Inside a portable controller, a pump and a battery lie side by side and must be held down by one piece, which screws to three pillars whose tops share a plane; the 2.9 mm screws stand in line at x -46, 2.8 and 48.5 mm. The pump wears a rubber sleeve 40 mm across, its axis square to that line at x -21 and 16 mm below the plane, while the battery's rounded top lies 1.2 mm below the plane at x 25.5, under a 2 mm foam pad of 22 x 16 mm. In a 200 g fall on the lid the pump pushes up with 275 N and the battery with 137 N, its other half being held elsewhere; 20,000 are needed a year.

I make it a 2.4 mm ABS strap, 103.5 x 16 mm, injection moulded with its arch, ribs and walls in one shot. The arch has a 19.9 mm radius, so it nips the sleeve, 20 mm in radius, by 0.1 mm. The flat underside squeezes the foam from 2 to 1.2 mm.

Over the battery the span between screws is 45.7 mm, and 137 N in the middle bends it with 1,565 N mm. The bare strap would see about 100 MPa. Two ribs, 7 mm high and about 1.4 mm thick, bring that to 27 MPa. They taper toward the screws, as the bending does.

Reckoned as a beam, the bare arch would take 40 to 50 N at 30 MPa, depending on how the sleeve spreads the load, far short of 275 N. So a wall stands along each long edge of the pump's span, 2.5 mm thick at its top and rising 8 mm above the arch's crown. It is level for 14 mm over the pump, and tapers down to the strap just short of the screws. 275 N at the crown bends the 48.8 mm span with 3,353 N mm, and the walls bring that to about 28 MPa.

The model, in FreeCAD:

```python
"""Bridge. Holds pump and battery down."""

import math

import FreeCAD as App
import Part
from FreeCAD import Vector

DRAFT = 1
WALL = 2.4
CLEAR_D = 3.2
RIB = 1.3
PORT_Z = 49
MANIFOLD_T = 2
VALVE_H = 15
MANIFOLD_Z = PORT_Z - 2 * MANIFOLD_T - VALVE_H / 2
PUMP_X = -21
PUMP_Z = MANIFOLD_Z - 2 * MANIFOLD_T - VALVE_H / 2
PUMP_D = 36
SLEEVE_T = 2
PACK_X = 25.5
BRIDGE_W = 16
BRIDGE_Z = 42
BRIDGE_XS = (-46, 2.8, 48.5)
BRIDGE_RIB_H = 7
BRIDGE_RIB_TOP = 14
BRIDGE_WALL_T = 2.5
BRIDGE_WALL_H = 8  # above the arch's crown


def bridge_arch(grow):
    return Part.makeCylinder(PUMP_D / 2 + SLEEVE_T - 0.1 + grow, 2 * BRIDGE_W, Vector(PUMP_X, -BRIDGE_W, PUMP_Z - BRIDGE_Z), Vector(0, 1, 0))


def rectangle(x, y, z, length, width):
    corners = [Vector(x + i * length / 2, y + j * width / 2, z) for i, j in ((-1, -1), (1, -1), (1, 1), (-1, 1))]
    return Part.makePolygon(corners + corners[:1])


def outline(z):
    """The bridge's rounded outline at height z, drawn in by the draft."""
    r = 3 - z * math.tan(math.radians(DRAFT))
    x0, x1, y = start + 3, end - 3, BRIDGE_W / 2 - 3
    arcs = [
        Part.makeCircle(r, Vector(cx, cy, z), Vector(0, 0, 1), angle, angle + 90)
        for cx, cy, angle in ((x1, y, 0), (x0, y, 90), (x0, -y, 180), (x1, -y, 270))
    ]
    edges = []
    for before, arc in zip(arcs[-1:] + arcs[:-1], arcs):
        edges += [Part.makeLine(before.Vertexes[-1].Point, arc.Vertexes[0].Point), arc]
    return Part.Wire(edges)


start, end = BRIDGE_XS[0] - 4.5, BRIDGE_XS[-1] + 4.5
wall_top = PUMP_Z - BRIDGE_Z + PUMP_D / 2 + SLEEVE_T - 0.1 + WALL + BRIDGE_WALL_H

# plate and arch are oversize until the trim below
plate = Part.makeBox(end - start + 2, 2 * BRIDGE_W, WALL, Vector(start - 1, -BRIDGE_W, 0))
parts = [bridge_arch(WALL)]
for y in (-5.5, 5.5):  # with these ribs the span over the pack takes 200 g at 30 MPa
    foot = rectangle(PACK_X, y, WALL, BRIDGE_XS[2] - BRIDGE_XS[1] + 6, RIB + 0.2)
    top = rectangle(PACK_X, y, WALL + BRIDGE_RIB_H, BRIDGE_RIB_TOP, RIB)
    parts.append(Part.makeLoft([foot, top], True, True))
for y in (-BRIDGE_W / 2, BRIDGE_W / 2):  # with these walls the span over the pump takes 200 g at 30 MPa; the trim below takes off their outer halves
    foot = rectangle(PUMP_X, y, WALL, BRIDGE_XS[1] - BRIDGE_XS[0] - 3, 2 * BRIDGE_WALL_T + 0.9)
    top = rectangle(PUMP_X, y, wall_top, BRIDGE_RIB_TOP, 2 * BRIDGE_WALL_T + 0.5)
    parts.append(Part.makeLoft([foot, top], True, True))
bridge = plate.multiFuse(parts).removeSplitter()

bridge = bridge.common(Part.makeLoft([outline(0), outline(15)], True, True))
bridge = bridge.cut(bridge_arch(0))
for x in BRIDGE_XS:
    bridge = bridge.cut(Part.makeCylinder(CLEAR_D / 2, WALL, Vector(x, 0, 0)))

result = bridge.removeSplitter()
Part.show(result)
```
